Both hip drives of a powered lifting aid hang on one frame that runs behind the wearer and forward past both hips. It also has to hide their cables.

All clamps are bored 30 mm. Measured from the centre of the rear run:
- spine clamps at ±33 mm, 44 mm long
- strut clamps at ±154 mm, 24 mm long
- drive clamps on the forward runs, ±226 mm out, centred 147 mm ahead of the rear axis, 44 mm long

Each drive puts in up to 64 Nm about the side-to-side axis. From each front end, two 4.5 mm and two 3 mm cables go to the middle of the rear run, and leave upward there between the spine clamps. Rubber grommets keep them off the cut edges: one for a 25 mm bore at each front end, and one for an 18 mm hole, with a 21 mm flange, where they leave. The frame is worn all shift, so weight matters. Ten a year.

One bent tube does both jobs: it joins the clamps without a weld, and its bore is the cable duct. It is 30 mm outside to suit the clamps, with a 2.5 mm wall. At 64 Nm the forward legs bend at 64,000 / 1,372 = 47 MPa, and the rear run is twisted at 23 MPa.

The bends have a 60 mm radius on the centre line, twice the diameter. They start 166 mm out, just where the strut clamps end, so every clamp grips a straight length. 6061 is bent in the softer T4 temper and then aged to T6, as it could crack if bent at full hardness. The legs end flush with the drive clamps, 169 mm ahead of the rear axis.

The eight cables leave by an 18 mm hole in the top wall. It suits the grommet, whose 21 mm flange fits the 22 mm between the spine clamps. Each clamp takes its own side's torque, so the hole weakens a length that carries little.

The model, in CadQuery:

```python
"""Frame tube. Carries both drives, and their cables inside."""

import cadquery as cq

BACK_Y = -170
FOOT_T = 8
FRAME_D = 30
FRAME_WALL = 2.5
FRAME_BEND = 60
FRAME_X = 226
FRAME_HOLE = 18
SADDLE_L = 44
SADDLE_T = 25
FRAME_Y = BACK_Y + FOOT_T + SADDLE_T
HIP_Y = 10

FRAME_LEG = HIP_Y + SADDLE_L / 2 - FRAME_Y

path = (
    cq.Workplane("XY")
    .moveTo(FRAME_X, FRAME_LEG)
    .lineTo(FRAME_X, FRAME_BEND)
    .tangentArcPoint((FRAME_X - FRAME_BEND, 0), relative=False)
    .lineTo(-FRAME_X + FRAME_BEND, 0)
    .tangentArcPoint((-FRAME_X, FRAME_BEND), relative=False)
    .lineTo(-FRAME_X, FRAME_LEG)
)

part = (
    cq.Workplane("XZ", origin=(FRAME_X, FRAME_LEG, 0))
    .circle(FRAME_D / 2)
    .circle(FRAME_D / 2 - FRAME_WALL)
    .sweep(path)
)

result = part.cut(cq.Workplane("XY").circle(FRAME_HOLE / 2).extrude(FRAME_D / 2))
```
